A front door's lock cylinder needs a trim plate that closes its 54 mm bore and carries the cylinder's head. Positions are from the bore's axis and the door's outer face.

- The cylinder's head is a disc of 34.5 mm, 3 mm thick, centred on the bore. Its front lies 23.5 mm off the door.
- Behind the head, the cylinder's body stays within 15 mm of the axis, except for two screw lugs of 8.6 mm at ±11 mm, 6 mm below the axis.
- Two M5 screws from inside pull the cylinder toward the door. Nothing else holds the plate, and no screw may show.
- The cylinder must not turn in the plate.
- The next plate of the set begins 64.7 mm below the axis.
- Weather: rain and sun. Look: satin nickel.
- Yearly need: 50,000.

With no screws of its own, the plate is clamped under the cylinder's head. That lets it be a zinc die casting with no machining, only satin nickel plating.

A tapered collar rises from 50 mm across to 41 mm and ends level with the head. In its front is a seat of 34.9 mm, 3 mm deep, so the head lies flush with 0.2 mm of play. The seat's 2 mm ledge takes the clamping force. Its opening is 30.4 mm with two 9 mm notches for the screw lugs; these key the cylinder against turning, and the head still covers them.

The plate is an egg of 62.6 x 85.3 mm with a stepped rim. Behind it a ring about 53 mm across enters the bore by 2.5 mm and centres the plate while the screws are tightened. Behind the seat the collar is hollow, with walls of roughly 2 to 2.5 mm, so it cools evenly and saves zinc.

CAD program (CadQuery, mm):

```python
"""Deadbolt rosette."""

import cadquery as cq
from math import radians, tan

CROSS_BORE = 54
WALL = 2  # die castings
ROSETTE_MID, ROSETTE_FACE = -4, -6.5
ROSETTE_ROWS = [(0, 31.3, 50, -35.3), (-2.6, 31.2, 49.6, -35.1), (-3, 30.6, 48.8, -34.6), (-5, 30.4, 47, -34.4), (ROSETTE_FACE, 29.7, 44, -34)]
ROSETTE_ROOM = [(0, 29.3, 47.5, -33.3), (ROSETTE_FACE + WALL, 28.6, 43.5, -32.6)]
COLLAR_BASE, COLLAR_TOP, COLLAR_Y = 50, 41, -23.5
PLUG_Z = -6
BOLT_SCREWS = [(11, PLUG_Z), (-11, PLUG_Z)]
FACE_D = 34.5
FACE_T = 3
LUG_D = 8
SPIGOT_R = CROSS_BORE / 2 - 0.3


def front(y):
    """Sketch plane (x, z) at y; it extrudes toward the viewer."""
    return cq.Workplane("XZ", origin=(0, y, 0))


def turned(*profile):
    """Round body about y from (radius, y) corners."""
    return cq.Workplane("XY").polyline(profile).close().revolve(360, (0, 0, 0), (0, 1, 0))


def peg(d, y0, y1, draft):
    """Boss or cored hole from y0, widening by the draft to y1."""
    return turned((0, y0), (d / 2, y0), (d / 2 + abs(y1 - y0) * tan(radians(draft)), y1), (0, y1))


def egg(mid, rows):
    """Body through egg outlines, each of two half ellipses."""
    outlines = [
        front(y)
        .moveTo(half, mid)
        .ellipseArc(half, top - mid, 0, 180)
        .ellipseArc(half, mid - bottom, 180, 360)
        .close()
        .val()
        for y, half, top, bottom in rows
    ]
    return cq.Workplane(obj=cq.Solid.makeLoft(outlines, True))


base, top, seat, ledge = COLLAR_BASE / 2, COLLAR_TOP / 2, FACE_D / 2 + 0.2, COLLAR_Y + FACE_T
spigot, floor = SPIGOT_R, ROSETTE_FACE + WALL

# collar, rounded at its foot and its rim
collar = turned((0, floor), (base + 2, floor), (base + 2, ROSETTE_FACE), (base, ROSETTE_FACE), (top, COLLAR_Y), (0, COLLAR_Y))
collar = collar.edges("%CIRCLE").filter(lambda e: e.radius() < base + 1).fillet(1.5)

# opening that keys the cylinder
opening = (
    front(ledge + WALL)
    .circle(15.2)
    .extrude(WALL)
    .pushPoints(BOLT_SCREWS)
    .circle((LUG_D + 1) / 2)
    .extrude(WALL)
)

rosette = (
    egg(ROSETTE_MID, ROSETTE_ROWS)
    .edges("<Y")
    .fillet(1.2)
    .union(collar)
    .cut(egg(ROSETTE_MID, ROSETTE_ROOM))
    .union(peg(2 * spigot - 0.4, 2.5, floor - 0.5, 1.5))  # centres in the bore
    .cut(turned((0, 3), (spigot - WALL, 3), (spigot - WALL - 0.3, floor), (base - WALL, floor - 1), (top - 1.2, ledge + WALL), (0, ledge + WALL)))
    .cut(peg(2 * seat, ledge, COLLAR_Y, 1))
    .cut(opening)
)

result = rosette
```
